This is the running surface between an aluminium wheel and a 51 mm steel pipe that is often wet with spray. The wheel is 56 mm wide and 122 mm across, with a groove of 30.5 mm radius that leaves 92 mm at its root. The wheel's centre must ride 75.5 mm above the pipe's centre. Each wheel carries 625 N, and driven ones pass about 175 N along the pipe in normal running. The same part serves driven and free wheels, so 240 are needed a year. It must not creep round the wheel.

A ride height of 75.5 mm less the pipe's 25.5 mm radius sets the running root at 50 mm radius. The wheel's root is at 46 mm, so the layer is 4 mm thick, and I keep that thickness over the flanges too.

The groove has a radius of 26.5 mm, 1 mm more than the pipe. The pipe settles in the middle and doesn't wedge against both flanges.

TPU is moulded straight onto the primed wheel, so the bond stops creep and no ring has to be stretched over a flange. The groove would lock a mould that opened along the axle, so the mould parts through the axis. Passing 175 N under 625 N needs a friction of 0.28, which has to be tested on wet pipe.

The part in CadQuery (millimetres):

```python
"""Drive tyre."""

import math

import cadquery as cq

EDGE = 1
WHEEL_D = 100
WHEEL_RIM_D = 130
WHEEL_W = 56
GROOVE_R = 26.5
TYRE_T = 4


def wheel_blank(under=0):
    r = WHEEL_RIM_D / 2 - under
    # half the width of the groove where it meets the rim
    half = math.sqrt((GROOVE_R + under) ** 2 - (WHEEL_D / 2 + GROOVE_R - r) ** 2)
    return (
        cq.Workplane("XZ")
        .moveTo(0, 0)
        .lineTo(r - EDGE, 0)
        .lineTo(r, EDGE)
        .lineTo(r, WHEEL_W / 2 - half)
        .threePointArc((WHEEL_D / 2 - under, WHEEL_W / 2), (r, WHEEL_W / 2 + half))
        .lineTo(r, WHEEL_W - EDGE)
        .lineTo(r - EDGE, WHEEL_W)
        .lineTo(0, WHEEL_W)
        .close()
        .revolve(360, (0, 0, 0), (0, 1, 0))
    )


tyre = wheel_blank().cut(wheel_blank(TYRE_T))  # grips a wet rail

result = tyre
```
